One plate a year closes the body of an indoor robot, glued on four 5 mm walls that measure 102 x 99 mm outside, and it carries the head's servo on a mount glued underneath, which reaches 15 mm ahead of the neck axis. From the neck axis at its centre, with the robot facing -y, the servo's 11.6 mm collar and a 5.6 mm gear cap at x = -6.6 mm rise 3.5 mm into the plate and must be located against 0.18 N m; a four-wire lead stands at y = -17.5 mm, and its 10.2 x 2.5 mm plug is passed up beside the collar. The plate also holds a rocker switch with a 19.2 x 13 mm cut-out, whose off end must stay within reach while a head with corners 46 mm from the axis turns 7.5 mm above.

The plate must locate a servo, pass a lead and hold a stop switch whose off end the head never covers. I use 5 mm foam board, knife-cut, at 103 x 100 mm, which covers the walls with 0.5 mm over on each side.

The servo's seat follows the rear half of collar and gear cap with 0.2 mm of play. Pressed back into it, the servo is set in place and angle, and the mount's glue then holds it. From the axis forward the seat opens into a 20 mm wide slot with a round end, reaching 21.5 mm. That leaves 6.5 mm ahead of the servo's mount, so the plug goes up with the servo fitted.

The switch is centred at x = 26, y = 37 mm with its length across the robot. The outer end of its rocker is then about 50 mm from the axis, outside the 46 mm sweep, and I make that the off end. The cut-out stops 1 mm short of the rear wall's inner face, so it can hardly go further back.

The part in CadQuery (millimetres):

```python
"""Top plate."""

import cadquery as cq

T = 5
SEAT_PLAY = 0.2  # round what a cut opening locates
TOP_W, TOP_D = 103, 100
COLLAR_HOLE = 20  # room for a servo's collar with wires beside it
NECK_SLOT = 11.5  # the neck opening's round end is centred this far forward, for the sensor's lead
COLLAR_D = 11.6
GEAR_CAP_D = 5.6
GEAR_CAP_X = -6.6
SWITCH_X, SWITCH_Y = 26, 37  # in the top plate, behind the head; its off end lies outside the head's sweep
SWITCH_CUT_L = 19.2
SWITCH_CUT_W = 13


def collar_seat():
    """It locates a servo, with its mount screwed on, by collar and gear cap."""
    return (
        cq.Workplane("XY")
        .circle(COLLAR_D / 2 + SEAT_PLAY)
        .extrude(T)
        .moveTo(GEAR_CAP_X, 0)
        .circle(GEAR_CAP_D / 2 + SEAT_PLAY)
        .extrude(T)
    )


neck = (
    cq.Workplane("XY")
    .moveTo(-COLLAR_HOLE / 2, 0)
    .lineTo(-COLLAR_HOLE / 2, -NECK_SLOT)
    .threePointArc((0, -NECK_SLOT - COLLAR_HOLE / 2), (COLLAR_HOLE / 2, -NECK_SLOT))
    .lineTo(COLLAR_HOLE / 2, 0)
    .close()
    .extrude(T)
)

top = (
    cq.Workplane("XY")
    .rect(TOP_W, TOP_D)
    .extrude(T)
    .cut(collar_seat())
    .cut(neck)
    .moveTo(SWITCH_X, SWITCH_Y)
    .rect(SWITCH_CUT_L, SWITCH_CUT_W)
    .cutBlind(T)
)

result = top
```
